The stair climber has a red lamp on its left flank, and the operator wants a flat field under it for a 50 × 12 mm identification label. Take the lamp's axis as datum. The lamp has a 12 mm barrel and a 14 mm bezel, and clamps through your part and the 3 mm side wall behind it. The wall has M4 threads 14.5 mm to either side of the axis, at the same height; the screw heads are 8 mm across. The wall's lower edge is 14.5 mm below the axis, and the cover's edge is 15 mm above. Stay within 34 mm below the axis, or step edges will catch it. It sees rain, shoes and knocks, but no working load. We need 300 a year.

A label field and a lamp seat can share one flat piece, so this is a 1.5 mm S235 blank, laser-cut, tumbled to take off the sharp edges, and zinc-plated against rain.

The label can't sit beside the lamp, where the screw heads are. I put its field below, 59 mm wide, reaching 32 mm under the axis. That leaves 2 mm to the limit for step edges. Above the field the plate narrows to a 42 mm tab, which ends 9 mm over the axis and so clears the cover by 6 mm.

The lamp's hole is 12.2 mm. Two 4.5 mm holes at 14.5 mm take the screws, which keep the plate from turning when the lamp's nut is tightened. The tab leaves about 4 mm of metal outside each screw hole.

CAD program (CadQuery, mm):

```python
"""Marker plate."""

import math
import cadquery as cq

CLEAR = {3: 3.4, 4: 4.5, 5: 5.5, 6: 6.6, 8: 9, 10: 11}  # ISO 273 medium
LAMP_HOLE, MARKER_SCREWS, MARKER_T = 12.2, (-14.5, 14.5), 1.5


def normals(corners):
    """For a band drawn anticlockwise round circles (x, y, r), the outward direction of each straight run. A negative r is a hollow."""
    return [math.atan2(b[1] - a[1], b[0] - a[0]) - math.acos((a[2] - b[2]) / math.dist(a[:2], b[:2])) for a, b in zip(corners, corners[1:] + corners[:1])]


def turn(before, after, r):
    return (after - before) % math.tau if r > 0 else -((before - after) % math.tau)


def outline(*corners):
    """The closed wire of straight runs and arcs round the given circles; a corner with no radius is sharp."""
    corners = [(*c, 0)[:3] for c in corners]
    ways = normals(corners)
    on = lambda c, a: (c[0] + c[2] * math.cos(a), c[1] + c[2] * math.sin(a))
    wire = cq.Workplane("XY").moveTo(*on(corners[0], ways[-1]))
    for k, c in enumerate(corners):
        if c[2]:
            wire = wire.threePointArc(on(c, ways[k - 1] + turn(ways[k - 1], ways[k], c[2]) / 2), on(c, ways[k]))
        wire = wire.lineTo(*on(corners[(k + 1) % len(corners)], ways[k]))
    return wire.close()


def make_marker_plate():
    return (
        outline((-30.5, -30.5, 1.5), (25.5, -30.5, 1.5), (25.5, -16.5, 1.5), (22, -14, -1), (16, 4, 5), (-16, 4, 5), (-22, -14, -1), (-30.5, -16.5, 1.5))
        .pushPoints([(0, 0)])
        .circle(LAMP_HOLE / 2)
        .pushPoints([(x, 0) for x in MARKER_SCREWS])
        .circle(CLEAR[4] / 2)
        .extrude(MARKER_T)
    )


result = make_marker_plate()
```
